- Part of a ball screw's fixed end: it clamps the outer rings of a bearing pair in their housing.
- Distances are from the housing's outer face. The rings are 28 mm across and lie 2 mm inside; the pair may be up to 0.5 mm narrower than nominal.
- Thrust on the rings is 2,960 N outward in use and 4.3 kN when the motor stalls; the clamp should be about three times the thrust in use.
- The housing has four M3 threads on a 35 mm circle.
- A 20 mm locknut turns in the middle, from 2 to 9 mm outside.
- A motor plate with a 41 mm bore fits round this part and takes its centre from it. A pulley flange turns 10.6 mm outside.
- 300 a year.

Four M3 screws at 1.3 N m give 4 x 1.3 / (0.2 x 0.003) = 8.7 kN, the clamp that is asked for. They pull 4.8 mm outside the ring they press on, so the 5 mm rim is bent: as a flat ring it sees about 250 MPa at its bore. That is why I turn it from 42CrMo4.

A 2.6 mm spigot reaches the bearings while the rim still stands 0.6 mm off the housing. Even a pair that is 0.5 mm narrow gets clamped before the rim touches.

The 24 mm bore gives the locknut 2 mm all round. Spigot and rim are each 0.06 mm under their bores. Both are turned in one chucking with the bore, so the motor plate sits true to the screw. The screw heads end at 40.5 mm across, inside the plate's bore.

The model, in FreeCAD:

```python
"""Bearing retainer. It is drawn from its own outer face, z = 0, which lies 5.6 mm outside the housing's; Z runs in toward the bearings.
The constants that end in _Z are places along the screw in the whole machine."""

import math
import FreeCAD as App
import Part
from FreeCAD import Vector

EDGE = 0.5
BASE_Z = 62.0
HOUSING_T = 25.4
HOUSING_Z = BASE_Z - HOUSING_T
FIXED_D = 28.0
FIXED_Z = HOUSING_Z + 2.0
SHOULDER_D = 24.0
RETAINER_D = 41.0
RETAINER_T = 5.0
RETAINER_CIRCLE = 35.0
RETAINER_GAP = 0.6  # the spigot still clamps a pair that is 0.5 under its width
RETAINER_Z, RETAINER_HOLE_D = HOUSING_Z - RETAINER_GAP - RETAINER_T, 3.4
PILOT_PLAY = 0.06


def polar(r, angle):
    return r * math.cos(math.radians(angle)), r * math.sin(math.radians(angle))


RETAINER_HOLES = [polar(RETAINER_CIRCLE / 2, 45 + 90 * k) for k in range(4)]


def turned(profile):
    """Revolves corners (diameter, z) about Z."""
    points = [Vector(d / 2, 0, z) for d, z in profile]
    face = Part.Face(Part.makePolygon(points + points[:1]))
    return face.revolve(Vector(0, 0, 0), Vector(0, 0, 1), 360)


spigot, rim, top = FIXED_D - PILOT_PLAY, RETAINER_D - PILOT_PLAY, FIXED_Z - RETAINER_Z
retainer = turned([(SHOULDER_D, 0), (rim - 2 * EDGE, 0), (rim, EDGE), (rim, RETAINER_T), (spigot, RETAINER_T),
                   (spigot, top - EDGE), (spigot - 2 * EDGE, top), (SHOULDER_D, top)])
holes = [Part.makeCylinder(RETAINER_HOLE_D / 2, RETAINER_T, Vector(x, y, 0)) for x, y in RETAINER_HOLES]

result = retainer.cut(holes)
Part.show(result)
```
